This is the lower front suspension arm of a 1.8 kg racing truck: hinged to the bulkhead inside, carrying the wheel's caster block outside, and pushed down by a shock. 6,000 a year, half for each side.

Datum: the inner hinge axis is y = 0; x runs forward along it, with x = 0 in the shock's plane.
- Bulkhead fills x = -8 to 14. Its 3 mm pin spans a length of 34 mm, from x = -14 to 20, and its nut stands 0.2 mm off, so that the arm swings freely.
- Caster block fills x = -6 to 6, on a parallel 3 mm pin at y = 85.3, clamping 24 mm.
- Shock eye: a ball 5 mm wide with a 3.2 mm bore, at x = 0, y = 60. The eye round it has a 4.2 mm radius.
- Spring cup: 19.5 mm across, on the shock just above the eye. The shock leans inward, to 38° from the arm at full droop, where the cup dips 3.7 mm below the arm's top face, near y = 45.
- An optional anti-roll bar snaps on a 3.5 mm ball at x = -17, y = 30.

A landing puts 100 N upward on the outer pin. The arm swings about 36° in all, in grit and water.

One mould can serve both sides if the arm is the same both ways up, so it is a flat truss 6 mm thick, symmetrical about its middle, in PA6-GF30.

Each end has two lugs, 7 mm across with 3.15 mm bores, 0.2 mm clear of the bulkhead and the caster block on each side. Slides form the bores.

The shock eye sits in a 5 mm slot. An M3 x 25 screw enters from the rear edge through a 3.2 mm bore, passes the ball and threads into a 2.5 mm pilot beyond it, so the ball is held on both sides.

Windows save mass, and the largest also clears the spring cup, so it must stay open. The weakest section is beside the largest, at y = 56, where struts of 3.5 and 3.7 mm remain. The moment there is 100 x 25.3 x 56 / 60 = 2,360 N mm, and the stress 2,360 / (7.2 x 6² / 6) = 55 MPa, about half the strength of damp material.

The anti-roll ball is moulded on a short stem.

The model, in CadQuery:

```python
"""Front arm."""

from math import cos, radians, sin
import cadquery as cq

PILOT = 2.5
PIN_BORE = 3.2
TYRE_R = 47.5
DECK_Z = 29.5
KICK = 22.5
AXLE_Z = TYRE_R - DECK_Z
# along the nose, and square to it
U = cq.Vector(cos(radians(KICK)), 0, sin(radians(KICK)))
W = cq.Vector(-sin(radians(KICK)), 0, cos(radians(KICK)))
ARM_T = 6
LUG = 7
CASTER_HALF = 6
EAR_PLAY = 0.2
HINGE_HOLE = 3.15
FRONT_AXLE_X, KINGPIN_Y = 28, 115
KINGPIN = cq.Vector(FRONT_AXLE_X, KINGPIN_Y, (AXLE_Z - FRONT_AXLE_X * U.z) / W.z)
CASTER_PIN = cq.Vector(0, -12, -10.5)
FRONT_PIN, FRONT_OUTER = cq.Vector(FRONT_AXLE_X, 18, 4), KINGPIN + CASTER_PIN
LONG_SPAN, SHORT_SPAN, FRONT_LUG_X = 34, 24, -14
FRONT_ARM = [(-14, 0), (-14, 66), (-12, 76), (-12, 85), (-6.2, 85), (-6.2, 76), (6.2, 76), (6.2, 85), (12, 85), (12, 79), (18, 63), (20, 0), (14.2, 0), (14.2, 5.5), (-8.2, 5.5), (-8.2, 0)]
FRONT_WINDOWS = [[(-10.5, 9), (12, 9), (-10.5, 29)], [(16, 10), (15.5, 32), (-9, 32)],
                 [(-10.5, 35.5), (15, 35.5), (14.5, 56.5), (2.5, 56.5), (2.5, 65.5), (-2.5, 65.5), (-2.5, 56.5), (-10.5, 56.5)],
                 [(-10.5, 64), (-5.5, 64), (-5.5, 72.5), (-9, 72.5)], [(5.5, 64), (14, 64), (10.5, 72.5), (5.5, 72.5)]]
FRONT_KNOB = (-17, 30)
FRONT_SHOCK_ARM = 60


def slab(points):
    """A plate through the points, as thick as the arm and centred on XY."""
    return cq.Workplane("XY").workplane(offset=-ARM_T / 2).polyline(points).close().extrude(ARM_T)


def rod(x, y, d, length):
    """A cylinder that runs along +X from (x, y, 0)."""
    return cq.Workplane("YZ", origin=(x, y, 0)).circle(d / 2).extrude(length)


FRONT_ARM_L = (FRONT_OUTER - FRONT_PIN).Length


def arm(edge, windows, long, lugs, knob):
    """Flat and the same both ways up, so that one moulding serves both sides. lugs: (x0, x1, at the outer pin)."""
    body = slab(edge)
    for window in windows:
        body = body.cut(slab(window).edges("|Z").fillet(1))
    for x0, x1, outer in lugs:
        body = body.union(rod(x0, long * outer, LUG, x1 - x0))
        body = body.cut(rod(x0, long * outer, HINGE_HOLE, x1 - x0))
    ball = cq.Workplane("XY", origin=(knob[0], knob[1], 0)).sphere(1.75)
    return body.union(ball).union(rod(knob[0], knob[1], 2.2, 6))


ear = CASTER_HALF + EAR_PLAY
lugs = [(FRONT_LUG_X, -8.2, 0), (14.2, FRONT_LUG_X + LONG_SPAN, 0), (-SHORT_SPAN / 2, -ear, 1), (ear, SHORT_SPAN / 2, 1)]
result = (
    arm(FRONT_ARM, FRONT_WINDOWS, FRONT_ARM_L, lugs, FRONT_KNOB)
    .cut(rod(FRONT_LUG_X, FRONT_SHOCK_ARM, PILOT, 26))
    .cut(rod(FRONT_LUG_X, FRONT_SHOCK_ARM, PIN_BORE, -FRONT_LUG_X))
)
```
